A short shaft on a wrist's tilt axis carries the tool's drive from one bevel gear to another. Distances are from its pilot end.
- 0 to 6 mm: a 10 x 22 x 6 bearing that must be free to slide on the shaft.
- 49 to 64 mm: the first bevel gear, 12 mm bore, its teeth towards the pilot end, with a 1 mm shim behind it.
- 71 to 81 mm: a 12 x 32 x 10 bearing, which holds the shaft endwise.
- 82 to 97.3 mm: the second bevel gear, alike but facing the other way, with a 1 mm shim between it and the bearing. It goes on last and must be held endwise. The gear that it drives swings round the shaft as the wrist tilts, up to 125 degrees each way.
- Both gears have 4 x 10 mm keys. Each pushes with up to 940 N; torque peaks at 16 N m, reversing.
- 1,500 a year.

The gears stand back to back, so I put a 17 mm collar between them, from 65 to 71 mm. One side backs the first gear's shim, the other the bearing, and everything is fitted from the two ends.

From the pilot end the first gear has to travel 49 mm before it reaches its seat. I turn that stretch down to 11.2 mm, so the 12 mm bore slides over it and presses only on its own seat. The pilot itself is ground to 9.99 mm, which lets its bearing slide as the shaft warms.

Counted on the 10 mm left under a key seat, 16 N m makes 82 MPa. The outer gear overhangs its bearing by about 20 mm, and its 940 N bends the shaft to some 115 MPa there. The worst bend is at the first gear's edge, at 49 mm. With the wrist tilted 125 degrees, the two gears together load the pilot with some 540 N. Over 46 mm that makes 25 N m, or 180 MPa in the 11.2 mm stretch, and the square step may double it to 360 MPa. 42CrMo4, bought quenched and tempered, bears some 500 MPa in reversed bending, so it needs no further hardening. An M4 thread in the outer end takes the screw and washer for the second gear.

The part in FreeCAD (millimetres):

```python
"""Cross shaft."""

import FreeCAD as App
import Part
from FreeCAD import Vector

EDGE = 0.5
SNUG = 0.01  # of a bearing ring; a gear on the same seat is ground small in the bore
PITCH = {4: 0.7}
# diameter and end of each step
OUTSIDE = ((10 - SNUG, 8), (11.2, 49), (12 + SNUG, 65), (17, 71), (12 + SNUG, 97))
# width, length, middle, radius of the floor
KEYWAYS = ((4, 10, 56, 4), (4, 10, 90, 4))


def spun(*corners):
    """A solid of revolution about z through corners given by radius and height."""
    points = [Vector(r, 0, z) for r, z in corners]
    profile = Part.Face(Part.makePolygon(points + points[:1]))
    return profile.revolve(Vector(0, 0, 0), Vector(0, 0, 1), 360)


def tapped(end, thread, depth):
    """A tapped hole down from z = end, with its core drilled further."""
    r, pitch = thread / 2, PITCH[thread]
    core, further = r - pitch / 2, 2.5 * pitch
    return spun((0, end), (r, end), (r, end - depth), (core, end - depth),
                (core, end - depth - further), (0, end - depth - further - 0.6 * core))


def key_shape(width, length, middle, floor, height):
    """A round-ended key, or its seat, along z on the +x side of a shaft."""
    r = width / 2
    low, high = middle - length / 2 + r, middle + length / 2 - r
    a, b = Vector(floor, -r, low), Vector(floor, r, low)
    c, d = Vector(floor, r, high), Vector(floor, -r, high)
    outline = Part.Wire([
        Part.Arc(a, Vector(floor, 0, low - r), b).toShape(),
        Part.LineSegment(b, c).toShape(),
        Part.Arc(c, Vector(floor, 0, high + r), d).toShape(),
        Part.LineSegment(d, a).toShape(),
    ])
    return Part.Face(outline).extrude(Vector(height, 0, 0))


def stepped(steps, start):
    """Corners of turned steps, with a lead-in on each edge more than 1.1 mm high."""
    corners = []
    for k, (d, end) in enumerate(steps):
        before, after = ((d - steps[n][0]) / 2 if 0 <= n < len(steps) else d for n in (k - 1, k + 1))
        r, lead = d / 2, d / 2 - EDGE
        corners += [(lead, start), (r, start + EDGE)] if before > 2 * EDGE + 0.1 else [(r, start)]
        corners += [(r, end - EDGE), (lead, end)] if after > 2 * EDGE + 0.1 else [(r, end)]
        start = end
    return corners


end = OUTSIDE[-1][1]
shaft = spun((0, 0), *stepped(OUTSIDE, 0), (0, end))
for keyway in KEYWAYS:
    shaft = shaft.cut(key_shape(*keyway, 12))

result = shaft.cut(tapped(end, 4, 11))
Part.show(result)
```
